Two gear shafts in a servo need lower bearings above gears that run on the deck. Design the support between them. Datum: output axis, deck at z 0.
- Deck: M2 threads 6.4 deep at (5.6, ±10) and (41.4, 6.2); 2 mm dowels, 2.5 proud, at (2.6, 12) and (41.4, -6.2).
- Bushes: 8.03 mm across, 2.9 long, with 9 x 0.4 flanges on top at z 8.6; at x 17.1 (620 N sideways) and x 29.85 (90 N).
- Gears beneath: 23.2 mm across to z 2.1 at x 16.45, with a 5.2 mm hub up to z 5.6 that runs under the bush; 21.3 mm across from z 2.4 to 5.2 at x 29.85.
- Output shaft: 9.2 mm at the origin. Its wheel, 27.7 across, turns above z 9.3.
- Case: 28.6 mm wide inside, end wall at x 44.2. Round bosses stand in from its walls, with 3.2 mm fillets: 7.8 mm across at (23.7, ±14) and (43.3, ±13.4), 4.2 across at (11, ±13).
- 500 a year; greased, dry.

The shaft centres depend on this part, so both bush seats and the dowel holes are milled in one set-up, in 6061-T6.

It is a 17 mm wide beam, 8.6 mm high overall. Two round pockets 5.6 mm deep clear the gears and leave a 3 mm plate, just enough for the 2.9 mm bushes. The pockets are wider than the beam, so its sides stay open and it stands on its ends: one foot at the far end, and two where it forks round the output shaft.

The dowels fix its place and the screws only clamp. The 620 N acts 14.5 mm along the beam from one 2 mm dowel and 24.3 mm from the other, so the nearer takes about 390 N and sees about 124 MPa in shear.

The two screws near the shaft lie under the output wheel, so their heads are sunk 2.2 mm. The third is clear of it and stays on the surface. All three are M2 x 12, with 5.6 and 3.4 mm in the deck.

CAD program (build123d, mm):

```python
"""Gear bridge."""

from functools import cache
from math import radians, tan
from build123d import *

EDGE_BREAK = 0.2
LEAD_IN = 0.3
DOWEL_L = 5
DOWEL_SLIP_D = 2.03
DOWEL_SLIP = (DOWEL_SLIP_D, DOWEL_L / 2 + 0.3, 1.8, DOWEL_L / 2 + 0.9, 180)
BACKLASH = 0.02
CLOSE_BACKLASH = 0.01
FIRST_WHEEL = (0.3, 76, -0.4, BACKLASH)
FIRST_PINION, SECOND_WHEEL = (0.4, 15, 0.4, BACKLASH), (0.4, 52, -0.4, BACKLASH)
SECOND_PINION, THIRD_WHEEL = (0.5, 12, 0.4, CLOSE_BACKLASH), (0.5, 39, -0.4, CLOSE_BACKLASH)
THIRD_PINION, OUTPUT_WHEEL = (0.6, 12, 0.4, CLOSE_BACKLASH), (0.6, 45, -0.4, CLOSE_BACKLASH)
THIRD_X = THIRD_PINION[0] * (THIRD_PINION[1] + OUTPUT_WHEEL[1]) / 2
SECOND_X = THIRD_X + SECOND_PINION[0] * (SECOND_PINION[1] + THIRD_WHEEL[1]) / 2
FIRST_X = SECOND_X - FIRST_PINION[0] * (FIRST_PINION[1] + SECOND_WHEEL[1]) / 2
FIRST_FACE = 1.8
SECOND_FACE = 2.8
GEAR_GAP = 0.3
SLEEVE_FLANGE_T = 0.3
FIRST_L = FIRST_FACE + GEAR_GAP + SECOND_FACE
FIRST_HUB_H = 0.4
BRIDGE_W, BRIDGE_END, BRIDGE_T, BRIDGE_R, BRIDGE_BLEND = 17, 43.8, 3, 2.2, 2.6
FOOT_X, FOOT_END, FOOT_Y, FORK_X = 0.5, 8.4, 13.9, 9.5
BRIDGE_GAP = SLEEVE_FLANGE_T + FIRST_L + FIRST_HUB_H
BRIDGE_H = BRIDGE_GAP + BRIDGE_T
SUNK_SCREWS, END_SCREW = [(5.6, side * 10) for side in (-1, 1)], (41.4, 6.2)
BRIDGE_SCREWS, BRIDGE_DOWELS = [*SUNK_SCREWS, END_SCREW], [(2.6, 12), (END_SCREW[0], -END_SCREW[1])]
M2_HOLE, M2_SINK_D, M2_SINK = 2.2, 4.2, 2.2
BUSH_D = 8
BUSH_AXES = [(SECOND_X, 0), (THIRD_X, 0)]


def from_above(points, z):
    return [Pos(x, y, z) for x, y in points]


def from_below(points, z):
    return [Pos(x, y, z) * Rot(180, 0, 0) for x, y in points]


def half_section(points):
    """A section of (radius, height) corners, to be turned about z."""
    with BuildSketch(Plane.XZ) as section:
        Polygon(*points, align=None)
    return section.sketch


def blind_hole(d, depth, core_d, core_depth, point, lead=EDGE_BREAK):
    """The room of a tapped or reamed hole, with its lead-in and the drilled end below it."""
    tip = core_depth + (core_d / 2 / tan(radians(point / 2)) if point < 180 else 0)
    with BuildPart() as hole:
        revolve(half_section([(0, 0), (0, -tip), (core_d / 2, -core_depth), (core_d / 2, -depth), (d / 2, -depth), (d / 2, -lead), (d / 2 + lead, 0)]), Axis.Z)
    return hole.part


def seat(d, depth, lead=LEAD_IN):
    """The room of a flat-bottomed bore with its lead-in."""
    with BuildPart() as bore:
        revolve(half_section([(0, 0), (0, -depth), (d / 2, -depth), (d / 2, -lead), (d / 2 + lead, 0)]), Axis.Z)
    return bore.part


@cache
def bridge_plan():
    """A beam along the gears, which forks round the output shaft into two feet."""
    half = [(BRIDGE_END, BRIDGE_W / 2), (FOOT_END, BRIDGE_W / 2), (FOOT_END, FOOT_Y), (FOOT_X, FOOT_Y), (FOOT_X, FORK_X - FOOT_X)]
    with BuildSketch() as plan:
        Polygon(*half, (FORK_X, 0), *[(x, -y) for x, y in reversed(half)], align=None)
        fillet([v for v in plan.vertices() if v.X < FOOT_X + 1 or v.X > BRIDGE_END - 1 or abs(v.Y) > FOOT_Y - 1], BRIDGE_R)
        fillet([v for v in plan.vertices() if FOOT_END - 1 < v.X < FORK_X + 1 and abs(v.Y) < BRIDGE_W / 2 + 1], BRIDGE_BLEND)
    return plan.sketch


@cache
def bridge_gap_plan():
    """The room of the first and the second wheel."""
    with BuildSketch() as plan:
        for x, gear in ((FIRST_X, FIRST_WHEEL), (SECOND_X, SECOND_WHEEL)):
            with Locations((x, 0)):
                Circle(tip_d(gear) / 2 + GEAR_GAP)
    return plan.sketch


def tip_d(gear):
    module, teeth, shift, _ = gear
    return module * (teeth + 2 + 2 * shift)


with BuildPart() as bridge:
    extrude(bridge_plan(), BRIDGE_H, dir=(0, 0, 1))
    extrude(bridge_gap_plan(), BRIDGE_GAP, dir=(0, 0, 1), mode=Mode.SUBTRACT)
    with Locations(*from_above(BUSH_AXES, BRIDGE_H)):
        add(seat(BUSH_D, BRIDGE_T, EDGE_BREAK), mode=Mode.SUBTRACT)
    with Locations(*from_above(BRIDGE_SCREWS, BRIDGE_H)):
        Hole(M2_HOLE / 2, BRIDGE_H)
    with Locations(*from_above(SUNK_SCREWS, BRIDGE_H)):
        Hole(M2_SINK_D / 2, M2_SINK)
    with Locations(*from_below(BRIDGE_DOWELS, 0)):
        add(blind_hole(*DOWEL_SLIP), mode=Mode.SUBTRACT)

result = bridge.part
```
